A vertical lead screw lifts the hook of a slide stainer, and its plastic nut has to be tied to the hook's two upright plates. From the screw's axis and the underside of the nut's flange, the flange is 20 mm across and 3 mm thick with two screw holes 7 mm to front and rear; the nut's body is 8 mm in diameter and reaches 12 mm down; the hook plates are 3.04 mm thick and their inner faces stand 11 mm to front and rear, each with two 3.4 mm holes 6.5 mm to left and right, 7 mm down. At the top of the lift a fixed plate comes within 5.4 mm above the datum, the column's walls are 18 mm to the left and 17 mm to the right, the motor can push with 47 N against an end stop, and 200 are needed a year.

All of the lifting force passes from the nut to the hook here, so I use a solid block between the two plates, milled from 6061 and anodised.

It measures 22 mm from front to rear, which fills the gap between the plates and lets their screws pull up without bending them. It is also 22 mm from left to right, so it carries the whole 20 mm flange and clears the column's walls by at least 6 mm.

The height is 12 mm, the length of the nut's body, which an 8.1 mm bore surrounds from end to end. The nut's flange lies on top, where it and its low screw heads take 4.7 of the 5.4 mm available.

Six M3 threads share a small block. The two for the nut lie to front and rear of the bore, and the four for the plates pass to its left and right, so none of them meet. The plate screws share the motor's push: 47 / 4 = 12 N each.

The part in FreeCAD (millimetres):

```python
"""Nut block, drawn in its place in the stainer: x to the right, y to the rear, z up.

The screw's axis meets the underside of the nut's flange at (SCREW_X, AY, NUT_Z + 6) = (737, 84, 451).
"""

import FreeCAD as App
import Part
from FreeCAD import Vector

HEAVY = 3.04
PITCH_X, PITCH_Y = 98, 120
COLS, ROWS = [150 + PITCH_X * i for i in range(7)], [84 + PITCH_Y * j for j in range(4)]
AX = COLS[5]
AY = ROWS[0]
SCREW_X = AX + 97
NUT_Z = 445
HOOK_HALF = 11


def both(middle, half):
    return middle - half, middle + half


SCREWS = {
    "front nut": ("B3x10", Vector(0, -1, 0), [Vector(x, AY - HOOK_HALF - HEAVY, NUT_Z - 1) for x in both(SCREW_X, 6.5)]),
    "rear nut": ("B3x10", Vector(0, 1, 0), [Vector(x, AY + HOOK_HALF + HEAVY, NUT_Z - 1) for x in both(SCREW_X, 6.5)]),
    "lead nut": ("B3x10", Vector(0, 0, 1), [Vector(SCREW_X, y, NUT_Z + 9) for y in both(AY, 7)]),
}
PITCH = {2.5: 0.45, 3: 0.5, 4: 0.7, 5: 0.8}


def size_of(screw):
    return [float(v) for v in screw[1:].split("x")]


def screw_holes():
    """Threads of the screws that meet this piece."""
    cutters = []
    for screw, way, seats in SCREWS.values():
        d, length = size_of(screw)
        cutters += [Part.makeCylinder(d / 2, length + 2.5 * PITCH[d], s, way * -1) for s in seats]
    return cutters


block = Part.makeBox(22, 2 * HOOK_HALF, 12, Vector(SCREW_X - 11, AY - HOOK_HALF, NUT_Z - 6))
rod = Part.makeCylinder(8.1 / 2, 12, Vector(SCREW_X, AY, NUT_Z - 6))

result = block.cut([rod] + screw_holes())
Part.show(result)
```
